Please design the lens for a navigation light on the underside of a drone's motor unit. Three colours of LED sit on a board behind it and should read as one even spot from the ground.

Measure from the cover's outer face, inward. The opening is 18 mm across at the face and widens by 5° a side through a 2 mm wall. Behind it is a round pocket, 19.3 mm across at its floor and widening by 2° a side. The LED board, 19 mm across, has to rest on your part 5.2 mm in from the outer face, LEDs toward the ground. Nothing limits you outside the face within a millimetre.

It sees sun, spray chemicals and hosing, and the room behind it must stay watertight to IP67. We need 20,000 a year.

One moulded cup does three jobs: it fills the opening, diffuses the light and carries the board. Milky polycarbonate scatters the LEDs' light and takes knocks; its resistance to the spray chemicals has to be tested. It must be a UV-stabilised grade, because plain polycarbonate yellows and turns brittle in the sun.

The plug is 17.7 mm across at the outer face and follows the opening's taper. A 19 mm flange lands on the pocket's floor, so the cup goes in from inside and can't be pushed out. The tapered wall gives adhesive a closed ring to seal on.

The cup's rim stands 3.2 mm above the flange's seat and holds the board at 5.2 mm. The floor is 1.3 mm thick at its edge, which leaves 3.9 mm up to the board for the LEDs and the spread of their light. Outside, it is crowned by 0.4 mm, so water runs off. The gate sits on a flat cut 0.4 mm into the flange, which keeps its scar off the pocket's wall.

CAD program (OpenSCAD, mm):

```openscad
// Window. A milky cup, bonded into the cover from inside; its rim carries the light board.
//
// The cover's outer face lies at z = -11.5, and +Z runs inward.

$fn = 96;

RIB_DRAFT = 2;
COVER_H = 11.5;
FIN_DRAFT = 5;
WINDOW_D = 18;
WINDOW_CROWN = 0.4;
WINDOW_PLAY = 0.3;
WINDOW_FLANGE_D = 19;
WINDOW_WALL = 1.3;
WINDOW_CUP_H = 3.2;
WINDOW_FLAT = 0.4;  // on the flange, it keeps the gate's scar off the pocket's wall
COVER_WALL = 2;
LIGHT_FLOOR_Z = -COVER_H + COVER_WALL;
LIGHT_BOARD_Z = LIGHT_FLOOR_Z + WINDOW_CUP_H;

r = (WINDOW_D - WINDOW_PLAY) / 2;
flange = WINDOW_FLANGE_D / 2;
top = LIGHT_BOARD_Z;
inner = flange - WINDOW_WALL - 0.3;
floor = WINDOW_WALL - COVER_H;

crown_r = (r * r + WINDOW_CROWN * WINDOW_CROWN) / (2 * WINDOW_CROWN);
crown_angle = asin(r / crown_r);
crown_steps = 16;

module profile() {
    polygon(concat(
        [
            [r, -COVER_H],
            [r + COVER_WALL * tan(FIN_DRAFT), LIGHT_FLOOR_Z],
            [flange, LIGHT_FLOOR_Z],
            [flange - WINDOW_CUP_H * tan(RIB_DRAFT), top],
            [inner + 0.2, top],
            [inner, LIGHT_FLOOR_Z + 0.8],
            [inner - 1.2, floor],
            [0, floor]
        ],
        // the crown, from the axis out to the rim
        [for (i = [0 : crown_steps - 1])
            let (a = crown_angle * i / crown_steps)
            [crown_r * sin(a), -COVER_H - WINDOW_CROWN + crown_r * (1 - cos(a))]]
    ));
}

module window() {
    difference() {
        rotate_extrude() profile();

        // flat on the flange, drafted like its wall
        translate([flange - WINDOW_FLAT, 0, LIGHT_FLOOR_Z])
            rotate([0, -RIB_DRAFT, 0])
                translate([0, -flange, -flange])
                    cube(WINDOW_FLANGE_D);
    }
}

window();
```
